A vise jaw slides on two rails and tips back when it grips high up. Design the piece underneath that holds it down.

Measure from the jaw's gripping face and centreline. The jaw's tongue is 29.92 mm wide and runs from 1.5 to 18 mm behind the face. Its underside sits 0.08 mm below the rails' undersides, which are machined from 15 to 23.5 mm either side of centre. It has two M6 holes, 11.5 mm back and 9 mm either side. A set screw on the centreline, 12.75 mm back, must be kept from dropping out.

The tipping moment is 41 N m, with the jaw's sole bearing 18 mm behind the face. Fully open it is still 41 N m, bearing at only 10 mm. There is 15.9 mm of height down to the table, including 6 mm screw heads and 1.6 mm washers. 13 mm drills come down on the centreline right in front of the face. Oily chips; 4,000 a year, no press tools.

A flat plate does this, laser cut from 6 mm S355, tumbled and zinc plated. It is 45 mm wide, so it laps each rail by 7.5 mm and keeps 1 mm of room at the sides.

Two ears reach 1 mm ahead of the face under the rails, to lengthen the lever. Between them the front edge stays 3.5 mm behind the face, clear of the drill. The load on the ears is 41 / 0.019 = 2.2 kN, and 41 / 0.011 = 3.7 kN when fully open.

The weakest section runs through the two 6.6 mm screw holes, where 31.8 mm of width is left. It bends at 3,700 x 12.5 / 191 = 240 MPa. A 4 mm plate would reach about 545 MPa and yield. The solid middle covers the set screw.

CAD program (OpenSCAD, mm):

```openscad
// Keeper plate.

$fn = 96;
eps = 0.01;

WINDOW_W = 30;
SCREW_HOLE = 6.6;
KEEPER_X = 3.5;
KEEPER_END = 20;
KEEPER_W = 45;
KEEPER_T = 6;
KEEPER_R = 7;
// the keeper's ears reach past the face, under the rails, and leave the window free for the drill
EAR_X = -1;
EAR_ROOT_Y = 9;
EAR_R = 1;
KEEPER_SCREW_X = 11.5;
KEEPER_SCREW_Y = 9;
KEEPER_SCREWS = [[KEEPER_SCREW_X, -KEEPER_SCREW_Y], [KEEPER_SCREW_X, KEEPER_SCREW_Y]];

// An outline that is symmetric about the X axis, as [x, y, corner radius].
function both_sides(half) = concat(
    half,
    [for (i = [len(half) - 1 : -1 : 0]) [half[i][0], -half[i][1], half[i][2]]]
);

function xy(p) = [p[0], p[1]];
function unit(v) = v / norm(v);

// The arc of radius r that rounds corner b between its neighbours a and c.
function corner_arc(a, b, c, r, steps = 24) =
    let (
        u = unit(a - b),
        w = unit(c - b),
        half_angle = acos(u * w) / 2,
        centre = b + unit(u + w) * r / sin(half_angle),
        from = b + u * r / tan(half_angle) - centre,
        start = atan2(from[1], from[0]),
        sweep = -sign(cross(u, w)) * (180 - 2 * half_angle)
    )
    [for (i = [0 : steps])
        centre + r * [cos(start + sweep * i / steps), sin(start + sweep * i / steps)]];

module rounded_polygon(corners) {
    n = len(corners);
    polygon([
        for (i = [0 : n - 1])
            each corner_arc(
                xy(corners[(i + n - 1) % n]),
                xy(corners[i]),
                xy(corners[(i + 1) % n]),
                corners[i][2]
            )
    ]);
}

module plan() {
    rounded_polygon(both_sides([
        [KEEPER_X, EAR_ROOT_Y, KEEPER_R],
        [EAR_X, WINDOW_W / 2, EAR_R],
        [EAR_X, KEEPER_W / 2, EAR_R],
        [KEEPER_END, KEEPER_W / 2, KEEPER_R]
    ]));
}

module plate() {
    difference() {
        linear_extrude(KEEPER_T) plan();
        for (p = KEEPER_SCREWS)
            translate([p[0], p[1], -eps])
                cylinder(h = KEEPER_T + 2 * eps, d = SCREW_HOLE);
    }
}

plate();
```
